Please design the upper front edge of our welding robot's bed, a welded frame 3,000 mm long whose top is 800 mm above the floor.

At each end it meets an upright corner post of 50 x 50 mm box section, flush with the frame's outer faces. The joint is a 45° mitre, and the posts are open inside down to a vented bottom rail. Measured from the bed's middle, further posts stand under it at -1,150, -100 and +950 mm. At each of the five posts a cross tube ties it back to the rear frame.

Two station plates are welded to its underside at -678 and +460 mm. Each pulls it forward with up to 1.2 kN. The carriage's way rests on its top, and 1.1 kN of moving weight may stand anywhere along it. We build 60 beds a year.

The corner posts settle the outside: 50 x 50 mm, mitred at both ends, 3,000 mm along the top face and 2,900 mm along the underside. The wall is left to choose.

Between posts the longest span is 1,050 mm. A station's pull gives about 315 N m there, and the carriage's weight about 290 N m across it. With a 3 mm wall and rounded corners the section modulus is about 7,980 mm³, so the two stresses are 39.5 and 36.3 MPa, or at most 76 MPa together at a corner. S235 carries that easily, and 3 mm is thick enough to weld brackets to without burning through.

The rail is sawn from stock box section. Mitres close the tube without end caps. They also leave it open to the posts, so hot air escapes through the bottom rail's vent and this piece needs no hole.

CAD program (build123d, mm):

```python
"""Front top rail."""

from build123d import *

CUT = Mode.SUBTRACT
BED_L = 3000
TUBE, TUBE_WALL = 50, 3


def box_tube(w, h, wall, x0, x1):
    """Hollow section along x, w along y and h along z."""
    with BuildSketch(Plane.YZ.offset(x0)) as section:
        RectangleRounded(w, h, 1.5 * wall)
        RectangleRounded(w - 2 * wall, h - 2 * wall, 0.5 * wall, mode=CUT)
    extrude(section.sketch, x1 - x0)


def mitred_tube(length):
    """A side of the front or rear frame, its long face up."""
    box_tube(TUBE, TUBE, TUBE_WALL, -length / 2, length / 2)
    for s in (-1, 1):
        split(bisect_by=Plane((s * (length - TUBE) / 2, 0, 0), z_dir=(-s, 0, 1)))


with BuildPart() as p:
    mitred_tube(BED_L)

result = p.part
```
